- **Purpose:** a loose guard sheet between a binder's cover and its pages, one on each side. It hides the flank of the ring mechanism and lifts the pages up the rings as the cover closes.
- **Rings:** four, at ±40 and ±120 mm from mid-height, of 2.8 mm wire. Where the sheet lies, the slanting wire's faces are 8.9 and 12.9 mm from the spine's centre line.
- **Mechanism:** a shallow arch reaching 12.9 mm each side of the centre line. The sheet rests on its crown, and must not overlap the sheet on the other side.
- **Pages:** up to 245 × 297 mm, with 6 mm holes 12 mm from the edge.
- **Cover:** 315 mm high. It should overhang the sheet by at least 5 mm at top and bottom.
- **Motion:** the sheet slides and tilts on the shut rings, through about a right angle as the cover closes and right over to the other side when it is turned like a page.
- **Production:** 100,000 a year.

This sheet has to push pages yet give way round the rings, so it is grey card only 0.3 mm thick. One stroke of a steel-rule die cuts it and punches the holes.

- **Holes.** They are 6 mm, like the pages', on the rings' 80 mm pitch. Their centres are 9.5 mm from the edge. With the play of the holes on the wires, the sheet's edge then lies about 0.4 to 2.4 mm from the centre line, so the two sheets don't overlap. At the pages' 12 mm they would overlap on the crown. The card between hole and edge is still 6.5 mm wide.
- **Size.** At 255 mm wide it reaches 12.5 mm past the fore edge of the widest page, so it takes the cover's push first. At 297 mm high it matches the pages and leaves 9 mm of cover at top and bottom.
- **Weak spot.** The holes cock on the wire before the cover is fully up, at an estimated 52°. The thin card then bows until it slips on.

CAD program (FreeCAD, mm):

```python
"""Flyleaf. X starts at the edge beside the holes, not at the spine's centre line; Y starts at mid-height."""

import FreeCAD as App
import Part
from FreeCAD import Vector

RING_PITCH = 80
RING_COUNT = 4
FILING_HOLE_D = 6
LEAF_W = 255
LEAF_H = 297  # the height of ISO 216 A4
LEAF_MARGIN = 9.5
LEAF_T = 0.3  # thin enough to bow round the rings as a cover shuts
RING_YS = [RING_PITCH * (k - (RING_COUNT - 1) / 2) for k in range(RING_COUNT)]

leaf = Part.makeBox(LEAF_W, LEAF_H, LEAF_T, Vector(0, -LEAF_H / 2, 0))
holes = [
    Part.makeCylinder(FILING_HOLE_D / 2, LEAF_T + 2, Vector(LEAF_MARGIN, y, -1))
    for y in RING_YS
]
result = leaf.cut(holes)

Part.show(result)
```
